This is the visible top of a robotic lawn mower, 4,000 a year. It shades and sheds rain from the lid beneath.

Datum: centre line, rear axle, ground; places are (x, ahead), in mm.
- The lid's top runs level at height 184.8 behind −41, rises to 207.3 at 3, stays level to 95, then falls to 185.8 at 261 and on at 12.4°. These four corners are rounded by 15, 107, 697 and 397.
- The lid's top is 235 wide at most, at 80 ahead, by the wheels.
- Sockets in the lid at (±70, −30), (±92, 44) and (±66, 237) are 8 across at their floors, about 12 below its top. Floors are 3.5 thick; 3.5 × 13 tapping screws come from below.
- An O-ring 10 × 2 round each socket's mouth rests 1.4 below the lid's top and needs pressing to 1.6.
- A kerb 81 wide, from 100 to 212 ahead, with 11 corners, passes through.
- A keypad pod 89 wide, from 96 to 216 ahead, sits on the cover round the kerb. Between kerb and pod a rubber band, squeezed to 1.6, stands on the cover and keeps rain out of the opening.
- Hands reach down outside x = ±75, from 130 to 190 ahead.
- Room: 290 wide, 400 long.
- Full sun, rain, knocks from branches.

Sun and looks decide the material: ASA keeps its gloss outdoors. It's injection moulded, because the curved plate and its fixings then come out in one piece.

The plate is 3 mm thick and follows the lid's profile 0.2 mm above it. That gap puts the underside 1.6 mm over the O-ring seats, so a 2 mm cord is squeezed by 20 %. At the wheels the cover is about 250 mm wide and overhangs the lid's top by at least 7 mm a side, so rain drips clear. It narrows to a waist that leaves the hand openings free.

Six posts hang from the underside, 7 mm across at their ends and slightly thicker toward the plate for draft. They reach the socket floors. Each has a 2.8 mm pilot hole about 13 mm deep; a 13 mm screw through the 3.5 mm floor enters by 9.5 mm. No screw shows from above, but on a plain plate the posts would, as sink marks in the gloss: at the plate their walls are about 2.4 mm thick, over three quarters of its 3 mm, where 60 % is the usual limit, and holes only 11 mm deep would leave 4.5 mm of plastic over the middle pair. So the holes run on to 2 mm below the top face, and a groove 1 mm deep thins the plate round each post, out to 8.5 mm across, which stays inside the 12 mm circle on which the O-ring seals. The largest ball that fits into a post's foot is then 2.9 mm across at most, where the plain plate would give 3.5 mm or more; the foot is no thicker than the plate beside it, and doesn't set last.

The opening clears the kerb by 0.4 mm at the front and 1 mm at the rear. The outer top edge is rounded by 1.2 mm.

CAD program (build123d, mm):

```python
"""Top cover."""

import functools
import math
from build123d import *

DRAFT = math.tan(math.radians(1))  # on walls
SLIGHT = math.tan(math.radians(0.6))  # on ribs, bosses and bores
MID_PILOT = 2.8
MID_BOSS = 7
CROWN = [(-90, 188, 0), (-42, 188, 12), (2, 210.5, 110), (95, 210.5, 700), (262, 189, 400), (330, 174, 0)]  # ahead, height, radius
COVER_T = 3
COVER_ROUND = 1.2
COVER = [(0, -73, 900), (121, -64, 20), (125, 82, 9), (71, 119, 12), (64, 207, 15), (108, 214, 9), (100, 271, 13), (49, 286, 4), (33, 303, 7), (0, 309, 90)]
COVER_SCREWS, COVER_POST = [(70, -30), (92, 44), (66, 237)], 15  # and the posts' ends below the crown
POST_SKIN, POST_GROOVE = 2, 8.5  # the plate's thickness over the posts, and the groove round each, against sink marks
LEDGE_Z = 177
POD = [(44.5, 96, 15), (44.5, 216, 15)]
POD_Z = 222
SEAT_Z = 191
KERB_IN = 3.9
UP = (Align.CENTER, Align.CENTER, Align.MIN)
SIDE = Plane((0, 0, 0), x_dir=(0, -1, 0), z_dir=(-1, 0, 0))  # sketches on it are (ahead, height)
CUT = Mode.SUBTRACT


def both(half):
    """The left half's corners or places, followed by their twins on the right."""
    return [*half, *[(-p[0], *p[1:]) for p in reversed(half) if p[0]]]


def moved(corners, inset):
    """An outline with its sides moved inward, all alike or each by its own amount; the radii follow."""
    count = len(corners)
    insets = inset if isinstance(inset, list) else [inset] * count
    points = [Vector(u, v) for u, v, _ in corners]
    sense = math.copysign(1, sum(points[k - 1].cross(points[k]).Z for k in range(count)))
    result = []
    for k, (point, corner) in enumerate(zip(points, corners)):
        before, after = (point - points[k - 1]).normalized(), (points[(k + 1) % count] - point).normalized()
        turn = before.cross(after).Z
        point += (after * insets[k - 1] - before * insets[k]) * (sense / turn)
        shrink = math.copysign(1, turn * sense) * (insets[k - 1] + insets[k]) / 2
        result.append((point.X, point.Y, corner[2] and max(corner[2] - shrink, 1)))
    return result


def rounded(corners):
    """The face inside corners (u, v, radius)."""
    points, runs = [Vector(u, v) for u, v, _ in corners], []
    for k, (point, (_, _, radius)) in enumerate(zip(points, corners)):
        before, after = (point - points[k - 1]).normalized(), (points[(k + 1) % len(points)] - point).normalized()
        half = math.acos(before.dot(after)) / 2
        reach, bulge = radius * math.tan(half), radius * (1 / math.cos(half) - 1)
        runs.append((point - before * reach, point + (after - before).normalized() * bulge, point + after * reach))
    edges = []
    for k, run in enumerate(runs):
        edges.append(Edge.make_line(runs[k - 1][2], run[0]))
        if corners[k][2]:
            edges.append(Edge.make_three_point_arc(*run))
    return Face(Wire(edges))


def plan(corners, z, inset=0):
    """A level sketch of an outline at height z."""
    return rounded([(x, -ahead, r) for x, ahead, r in moved(corners, inset)]).moved(Pos(0, 0, z))


def walls(corners, z0, z1, inset=0, lean=DRAFT, mode=Mode.ADD):
    """A drafted prism from z0, where it has that inset, narrowing toward z1."""
    loft([plan(corners, z0, inset), plan(corners, z1, inset + abs(z1 - z0) * lean)], ruled=True, mode=mode)


def posts(places, d, z0, z1, lean=SLIGHT, mode=Mode.ADD):
    """Round bosses or holes, d across at z0 and widening toward z1."""
    wide = d + 2 * abs(z1 - z0) * lean
    with Locations(*[(x, -ahead, min(z0, z1)) for x, ahead, *_ in places]):
        if lean:
            Cone(*((d / 2, wide / 2) if z0 < z1 else (wide / 2, d / 2)), abs(z1 - z0), align=UP, mode=mode)
        else:
            Cylinder(d / 2, abs(z1 - z0), align=UP, mode=mode)


def pilots(places, d, mouth, floor, mode=CUT):
    """Cored holes for tapping screws, d across at the mouth."""
    posts(places, d, mouth, floor, -SLIGHT, mode)


def at(x, ahead, z):
    return Location((x, -ahead, z))


def on_crown(x, ahead, depth=0):
    """A place that lies depth under a straight run of the crown, and slopes with it."""
    (a, za, _), (b, zb, _) = next(pair for pair in zip(CROWN, CROWN[1:]) if pair[1][0] >= ahead)
    slope = (zb - za) / (b - a)
    return at(x, ahead, za + slope * (ahead - a) - depth * math.hypot(1, slope)) * Rot(-math.degrees(math.atan(slope)), 0, 0)


def crown_z(ahead):
    """The crown's height at that place, to the millimetre."""
    return round(on_crown(0, ahead).position.Z)


@functools.cache
def under_crown(depth):
    """All that lies more than depth under the cover's top face."""
    with BuildPart() as body:
        extrude(SIDE * rounded(moved([*CROWN, (CROWN[-1][0], 100, 0), (CROWN[0][0], 100, 0)], depth)), 170, both=True)
    return body.part


@functools.cache
def cover_grooves():
    """Round wells that thin the plate to its skin; a post fills the middle of each."""
    with BuildPart() as wells:
        for x, ahead in COVER_SCREWS:
            posts(both([(x, ahead)]), POST_GROOVE, crown_z(ahead) - 2 * COVER_T, POD_Z, -SLIGHT)
        add(under_crown(POST_SKIN), mode=Mode.INTERSECT)
    return wells.part


@functools.cache
def cover_posts():
    with BuildPart() as legs:
        for x, ahead in COVER_SCREWS:
            posts(both([(x, ahead)]), MID_BOSS, crown_z(ahead) - COVER_POST, POD_Z)
        add(under_crown(POST_SKIN - 0.5), mode=Mode.INTERSECT)
        for x, ahead in COVER_SCREWS:
            seat = crown_z(ahead) - COVER_POST
            pilots(both([(x, ahead)]), MID_PILOT, seat - 1, POD_Z)  # right through the post; the skin closes it
    return legs.part


with BuildPart() as cover:
    walls(both(COVER), LEDGE_Z - 10, POD_Z, -0.5)
    add(under_crown(0), mode=Mode.INTERSECT)
    top = [edge for face in cover.faces().filter_by(lambda face: face.normal_at().Z > 0.5) for edge in face.edges()]
    fillet([edge for edge in top if top.count(edge) == 1], COVER_ROUND)
    add(under_crown(COVER_T), mode=CUT)
    walls(both(POD), POD_Z, SEAT_Z - 5, KERB_IN - 1, mode=CUT)
    add(cover_grooves(), mode=CUT)
    add(cover_posts())

result = cover.part
```
